A pilot sets the view of a small racing quadcopter by tilting its camera by hand, and the setting must then stay put in flight. This part holds the camera on the nose.

Requirements, in mm from the tilt axis:
- It turns about a knuckle 6.6 wide and 8.5 in diameter, with a 3.2 bore for an M3 screw.
- The nose's top face lies 6.5 below the axis, and its tip is 4.25 ahead.
- The camera weighs 12 g and is held by its M12 × 0.5 lens barrel, which has a lock ring of its own.
- The lens must look from level to 25° upward.
- Laid flat for transport, the part may reach 30 ahead of the axis.
- It sees vibration, knocks and up to 55 °C.
- One cross-head screwdriver does every setting.
- 100 are needed a year.

One screw can set the tilt and grip the lens if the ring is split, so the loop opens into two legs that straddle the knuckle.

- The slit is 7.2 mm wide, which leaves 0.6 mm of play on the knuckle. An M3 screw closes it, and the 12 mm lens bore closes by about 0.14 mm with it. The lens's lock ring holds it endways.
- The lens axis is 16 mm from the hinge. Flat and at rest, the camera then loads the tilt with only 0.12 N × 16 mm = 1.9 N mm, and the part reaches 26.75 mm ahead when flat.
- The loop is 21.5 mm across and 3 mm thick, with rounded rims. The legs swell to 8.5 mm round the screw.
- One leg has a well for the screw head. The other traps the lock nut in a hexagon, so one screwdriver is enough.

It is printed flat in ABS, on support, so that the beads follow the loop. Both legs are drilled in line, and the lens bore is reamed.

CAD program (FreeCAD, mm):

```python
"""Camera ring. Hinge along y through the origin, lens axis along z."""

import FreeCAD as App
import Part
from FreeCAD import Vector
from math import acos, asin, cos, degrees, radians, sin

EDGE = 0.4  # chamfer at both mouths of the lens bore
PIVOT_BORE = 3.2
KNUCKLE_D = 8.5
KNUCKLE_R = KNUCKLE_D / 2
RING_X = 16  # hinge to lens axis
RING_D = 21.5
LENS_D = 12  # barrel of an M12 x 0.5 board camera lens
RING_T = 3
RING_ROUND = 0.6
RING_W = 17  # over both legs
SLIT = 7.2  # the hinge screw draws the legs onto the knuckle, which closes the bore by 0.14; the lens's own lock ring holds it endways
LEG_FLARE = 10
HEAD_WELL_D = 6
HEAD_WELL_DEPTH = 2
NUT_TRAP_AF = 5.7
NUT_TRAP_DEPTH = 3.4


def polar(radius, angle, y=0):
    return Vector(radius * cos(radians(angle)), y, radius * sin(radians(angle)))


to_neck = Vector(-LEG_FLARE, 0, RING_T / 2)
flare = polar(KNUCKLE_R, 180 - degrees(asin(to_neck.z / to_neck.Length) + acos(KNUCKLE_R / to_neck.Length)))

# legs, which swell to the hinge barrel
side = -RING_W / 2
top = Vector(flare.x, side, flare.z)
bottom = Vector(flare.x, side, -flare.z)
outline = Part.makePolygon([
    top,
    Vector(-LEG_FLARE, side, RING_T / 2),
    Vector(-LEG_FLARE, side, -RING_T / 2),
    bottom,
])
barrel = Part.Arc(bottom, Vector(KNUCKLE_R, side, 0), top).toShape()
legs = Part.Face(Part.Wire(outline.Edges + [barrel])).extrude(Vector(0, RING_W, 0))
legs = legs.makeFillet(RING_ROUND, [
    e for e in legs.Edges
    if e.BoundBox.YLength < 0.01 and e.CenterOfMass.x > EDGE - LEG_FLARE
])  # the rim's rounding runs on round the legs

# loop, with a rounded rim
loop = Part.makeCylinder(RING_D / 2, RING_T, Vector(-RING_X, 0, -RING_T / 2))
loop = loop.makeFillet(RING_ROUND, [e for e in loop.Edges if isinstance(e.Curve, Part.Circle)])
ring = legs.fuse(loop).removeSplitter()

ring = ring.cut(Part.makeBox(2 * RING_X, SLIT, 2 * KNUCKLE_D, Vector(-RING_X, -SLIT / 2, -KNUCKLE_D)))

# lens bore, led in from both faces
ring = ring.cut(Part.makeCylinder(LENS_D / 2, 2 * RING_T, Vector(-RING_X, 0, -RING_T)))
for z in (1, -1):
    ring = ring.cut(Part.makeCone(
        LENS_D / 2 + EDGE, LENS_D / 2, EDGE, Vector(-RING_X, 0, z * RING_T / 2), Vector(0, 0, -z)
    ))

# hinge screw, with its head well and nut trap
ring = ring.cut(Part.makeCylinder(PIVOT_BORE / 2, RING_W + 2, Vector(0, -RING_W / 2 - 1, 0), Vector(0, 1, 0)))
ring = ring.cut(Part.makeCylinder(HEAD_WELL_D / 2, HEAD_WELL_DEPTH, Vector(0, -RING_W / 2, 0), Vector(0, 1, 0)))
nut_r = NUT_TRAP_AF / 2 / cos(radians(30))
nut = Part.makePolygon([polar(nut_r, 60 * (i % 6), RING_W / 2) for i in range(7)])
ring = ring.cut(Part.Face(nut).extrude(Vector(0, -NUT_TRAP_DEPTH, 0)))

result = ring.removeSplitter()
Part.show(result)
```
